A load-carrying robot has a deck plate between two steel cross beams. This part runs from beam to beam under the deck and holds up one of two payload rails.

- The beams are 80 mm square steel box with 4 mm walls. Their facing sides are 752 mm apart, and their tops are level with the deck's underside.
- Three M8 screws come down through rail and deck at 92, 392 and 692 mm from the front beam's face, and reach 11 mm below the deck's underside.
- Load: half of a 500 kg payload, doubled for bumps, so 4.9 kN spread along the length.
- Free depth below the deck: 80 mm.
- Wet and muddy surroundings.
- 48 a year.

The part has to span 752 mm, take three screws and join steel beams, so a plain steel bar welded in at both ends does the whole job. S355 flat bar, 16 x 40 mm, is sawn to length, drilled and tapped.

The bar stands on edge, because depth counts most in bending. Taken as simply supported, 4.9 kN spread over 752 mm gives 461 N·m at the middle. The centre screw hole lies almost there and leaves only 8 mm of the 16 mm width. That section has 8 x 40² / 6 = 2,133 mm³, so the stress is 216 MPa against a yield of 355.

The 16 mm width also leaves 4 mm of steel on each side of an M8 thread. The holes are tapped right through; the screws use the top 11 mm. The bar's top is flush with the beams, so the deck lies flat on all of them.

CAD program (build123d, mm):

```python
"""Mid bearer.

y runs backward from the middle screw, so the front beam's face lies at y = -392; z = 0 is the deck's underside.
"""

from build123d import *

BEAM_Y = (-432, 400)
BEAM = 80
BEARER_W, BEARER_H = 16, 40  # flat bars under deck and payload rails
PAYLOAD_SCREWS_Y = (-300, 0, 300, 600)
MID_BEARER = (BEAM_Y[0] + BEAM / 2, BEAM_Y[1] - BEAM / 2)


def bearer(start, end):
    with BuildPart() as bar:
        with Locations((0, start)):
            Box(BEARER_W, end - start, BEARER_H, align=(Align.CENTER, Align.MIN, Align.MAX))
        with Locations(*((0, y) for y in PAYLOAD_SCREWS_Y if start < y < end)):
            Hole(8 / 2)  # M8
    return bar.part


result = bearer(*MID_BEARER)
```
